A main fuse and two contactors, 0.5 kg in all, need a common carrier in the rear corner of a robot's tub, so that they can be wired on the bench. Positions are in mm aft and outboard of the first of three pillars, each with an M5 thread: (0, 0), (120, −1) and (64, 54). The fuse has M4 screws at (62, 20) and (130, 20); the contactors have theirs at (−6, 30), (50, 30), (−6, 76) and (50, 76). All three units have feet 4 mm thick. The battery's edge runs at −13 outboard. The tub's wall is an arc of 459 mm radius about (−226, −242), and a cover pillar of 20 × 11 mm stands at (95, 79), its long side pointing at that centre. The robot works indoors; make 300 a year.

Everything lies at one level, so the carrier is a flat plate: aluminium 5052, laser-cut, then drilled and tapped in a jig.

The screws set the thickness. At 6 mm the M4 threads have 1.5 diameters of engagement, and an M4 × 10 screw through a 4 mm foot just fills them. No nuts are needed underneath, where nobody could hold them once the panel is in.

The outline follows its neighbours. It is 151 mm long and 107 mm wide, and keeps 4 mm from the battery's edge. A slanted edge passes inside the cover pillar. Beside it a short tail runs on to 138 mm aft, because the fuse's rear screw is at 130. Corners are rounded by 4 mm, which leaves the tail 3 mm from the curved wall.

Three 5.5 mm holes take the M5 screws into the pillars. They stand in a triangle, so the panel bears on all three and is not bent when it is screwed down. With the contactors on it, its weight lies about 10 mm outboard of that triangle: it tips toward the side wall until the screws hold it, so keep a hand on it.

The model, in FreeCAD:

```python
"""Power panel. The origin is the centre of the tub's curved wall, level with the pillars' tops; x points forward and y inboard, so the first pillar stands at (-226, -242)."""

import FreeCAD as App
import Part
from FreeCAD import Vector

SIDES = (1, -1)  # left, right
CLEAR = {3: 3.4, 4: 4.5, 5: 5.5, 6: 6.6, 8: 9}  # ISO 273, medium


def corners_of(length, width, about=(0, 0)):
    return sorted({(about[0] + a * length / 2, about[1] + b * width / 2) for a in SIDES for b in SIDES})


PLATE_T = 6
POWER_PANEL = [(-213, -233), (-364, -233), (-364, -277), (-349, -277), (-277, -340), (-213, -340)]
POWER_PANEL_SCREWS = [(-226, -242), (-346, -241), (-290, -296)]
FUSE, FUSE_AT = (78, 26, 28, 68, 0), (-322, -262)
CONTACTOR, CONTACTORS = (66, 40, 50, 56, 0), [(-248, -272), (-248, -318)]


def moved(places, *origins):
    return [(x + u, y + v) for u, v in origins for x, y in places]


def feet_of(unit, *places):
    return moved(corners_of(*unit[3:]), *places)


def bores(places, d, bottom, top):
    return [Part.makeCylinder(d / 2, abs(top - bottom), Vector(x, y, min(bottom, top))) for x, y in places]


PANEL_UNIT_SCREWS = feet_of(FUSE, FUSE_AT) + feet_of(CONTACTOR, *CONTACTORS)


def power_panel_blank():
    outline = Part.makePolygon([Vector(x, y, 0) for x, y in POWER_PANEL + POWER_PANEL[:1]])
    blank = Part.Face(outline).extrude(Vector(0, 0, PLATE_T))
    uprights = [e for e in blank.Edges if abs(e.CenterOfMass.z - PLATE_T / 2) < 0.01]
    return blank.makeFillet(4, uprights)


panel = power_panel_blank()
panel = panel.cut(bores(POWER_PANEL_SCREWS, CLEAR[5], 0, PLATE_T))
panel = panel.cut(bores(PANEL_UNIT_SCREWS, 4, 0, PLATE_T))

result = panel
Part.show(result)
```
